A small dust collector stands on two rails, one at each side, and each rail carries two casters. 8,000 rails a year.

Datum: midway between the rail's two upright ends, at their top faces. x runs along the rail.

- Hoops of 19 mm tube continue the ends upward at x = ±164, flush outside. Round plugs of 15 mm join them and reach 30 mm down into the rail.
- Casters bolt up through 12 mm steel sleeves, 23 mm long, at x = ±105. The casters' top faces lie 91.5 mm below the datum.
- A crossbar at x = 14 and a hanging plate at x = 101 are welded to the inner side. Their top faces lie 84 mm below the datum.
- Hung on a wall at four times its loaded weight, the machine presses the caster at x = -105 up into the worse-loaded rail with about 750 N, and the crossbar holds against it.
- Indoor workshop, with knocks.

One bent tube can make both uprights and the floor run, with no corner joints. I take 19 x 1.8 mm S235 tube: it matches the hoops outside, and its 15.4 mm bore takes the 15 mm plugs.

The floor run's centreline lies 82 mm down, so the tube's underside meets the casters at 91.5 mm. Both bends have a 45 mm radius. That leaves 37 mm of straight upright for the 30 mm plug, and keeps the caster holes on the straight part of the run.

The wall load gives 750 N x 119 mm = 89 N m at the crossbar, about 233 MPa in the tube. That is right at the steel's 235 MPa yield, so the rail may take a small set there and needs a test.

After bending, the tube is drilled: 12.4 mm through both walls for the sleeves, and a 6 mm hole in one wall of each upright, through which the plug is welded. Powder coat follows the welding.

The model, in OpenSCAD:

```openscad
// Rail.

$fn = 96;

PLAY = 0.4; // across each fit of cut, drawn or welded pieces
TUBE_D = 19;
BEND_R = 45;
FRAME_L = 328;
RAIL_Z = 60;
JOINT_Z = 142;
TUBE_WALL = 1.8;
PLUG_L = 60;
PLUG_WELD_D = 6;
CRUSH_D = 12;
CASTER_SPAN = 210;

eps = 0.01;

// A round bar bent to a U that rises from z = 0; its ends run on by extra.
module rod_u(span, height, d, extra = 0) {
    for (side = [0, 1])
        mirror([side, 0, 0]) {
            translate([span / 2, 0, -extra])
                cylinder(d = d, h = height - BEND_R + extra + eps);
            translate([span / 2 - BEND_R, 0, height - BEND_R])
                rotate([90, 0, 0])
                    rotate_extrude(angle = 90)
                        translate([BEND_R, 0])
                            circle(d = d);
        }
    translate([0, 0, height])
        rotate([0, 90, 0])
            cylinder(d = d, h = span - 2 * BEND_R + 2 * eps, center = true);
}

// A U of frame tube in the XZ plane, with its ends on z = 0.
module tube_u(span, rise) {
    mirror([0, 0, rise < 0 ? 1 : 0])
        difference() {
            rod_u(span, abs(rise), TUBE_D);
            rod_u(span, abs(rise), TUBE_D - 2 * TUBE_WALL, extra = eps);
        }
}

module crush_holes() {
    for (x = [-CASTER_SPAN / 2, CASTER_SPAN / 2])
        translate([x, 0, RAIL_Z - JOINT_Z])
            cylinder(d = CRUSH_D + PLAY, h = 2 * TUBE_D, center = true);
}

// the plugs are welded through these, so that the hoops seat flush
module weld_holes() {
    for (x = [-FRAME_L / 2, FRAME_L / 2])
        translate([x, 0, -PLUG_L / 4])
            rotate([-90, 0, 0])
                cylinder(d = PLUG_WELD_D, h = TUBE_D);
}

difference() {
    tube_u(FRAME_L, RAIL_Z - JOINT_Z);
    crush_holes();
    weld_holes();
}
```
